A long push rod runs inside each fork of a pallet truck and lowers the load rollers. A threaded stud in the rod sets its length, so that fork tip and heel rise level. This part joins the stud to the front length of rod.

- The rod is flat steel bar, 40 mm wide and 25 high, on the same axis as the stud.
- The stud's end is M24 with a left-hand thread and enters 28 mm at the middle setting. It must be able to go 6 mm deeper.
- A lock nut, 36 mm across flats, tightens against the face.
- Thrust is 33 kN in normal use, and 55 kN with a load off centre.
- The fork's roof is 24 mm above the axis, and its side bars are 65 mm to either side.
- Required: 600 a year, two per truck.

Square S355 bar of 40 mm, sawn to 55, needs no shaping outside. It is as wide as the rod, and stands 7.5 mm proud above and below it, which gives two ledges for fillet welds. Under the fork's roof 4 mm remain.

The M24 thread leaves 8 mm of wall at the thinnest place. It is cut 34 deep, for the 28 mm of normal engagement and the 6 mm of adjustment. Counting half of the cylinder at the pitch diameter, the thread's shear is 55,000 / (π × 22 × 28 × 0.5) = 57 MPa.

The drill runs on past the thread to give the tap room, and stops inside the block, so the welded end stays closed. Drilling and left-hand tapping follow the welding, so heat cannot distort the thread. The flat sawn face serves as the lock nut's seat.

CAD program (build123d, mm):

```python
"""Front rod socket."""

from build123d import *

ROD_THREAD, ROD_ENGAGED, ROD_SOCKET, ROD_SOCKET_L = 24, 28, 40, 55  # a rod buckles at 140 kN, and bears 55 with the rated load 100 off centre
PITCH = {3: 0.5, 4: 0.7, 5: 0.8, 6: 1, 8: 1.25, 10: 1.5, 12: 1.75, 16: 2, 24: 3}
Z = Vector(0, 0, 1)
CUT = Mode.SUBTRACT


def outline(corners, mode=Mode.ADD):
    """A polygon in the open sketch; a corner's third number is its radius."""
    ring = [c[:2] for c in corners]
    clockwise = sum(a[0] * b[1] - b[0] * a[1] for a, b in zip(ring, ring[1:] + ring[:1])) < 0
    face = Face(Wire.make_polygon(ring[::-1] if clockwise else ring))
    for x, y, radius in (c for c in corners if len(c) == 3):
        face = face.fillet_2d(radius, [face.vertices().sort_by_distance((x, y, 0))[0]])
    add(face, mode=mode)


def block(x0, x1, y0, y1, z0, z1, radius=0, mode=Mode.ADD):
    box = Solid.make_box(x1 - x0, y1 - y0, z1 - z0, Plane((x0, y0, z0)))
    add(box.fillet(radius, box.edges().filter_by(Axis.Z)) if radius else box, mode=mode)


def turned(profile, mode=Mode.ADD, plane=Plane.XY):
    """A body of revolution about the plane's normal, from corners (diameter, height)."""
    with BuildSketch(Plane(plane.origin, plane.x_dir, -plane.y_dir)) as half:
        outline([(d / 2, *rest) for d, *rest in profile])
    revolve(half.sketch, Axis(plane.origin, plane.z_dir), mode=mode)


def tapped(d, mouth, way, depth):
    """A blind thread, its core drilled three pitches deeper."""
    core, drilled = d - PITCH[d], depth + 3 * PITCH[d]
    turned([(0, 0), (d, 0), (d, depth), (core, depth), (core, drilled), (0, drilled + 0.3 * core)], CUT, Plane(mouth, z_dir=way))


with BuildPart() as socket:
    block(-ROD_SOCKET / 2, ROD_SOCKET / 2, -ROD_SOCKET / 2, ROD_SOCKET / 2, -ROD_SOCKET_L, 0)
    tapped(ROD_THREAD, (0, 0, 0), -Z, ROD_ENGAGED + 6)

result = socket.part
```
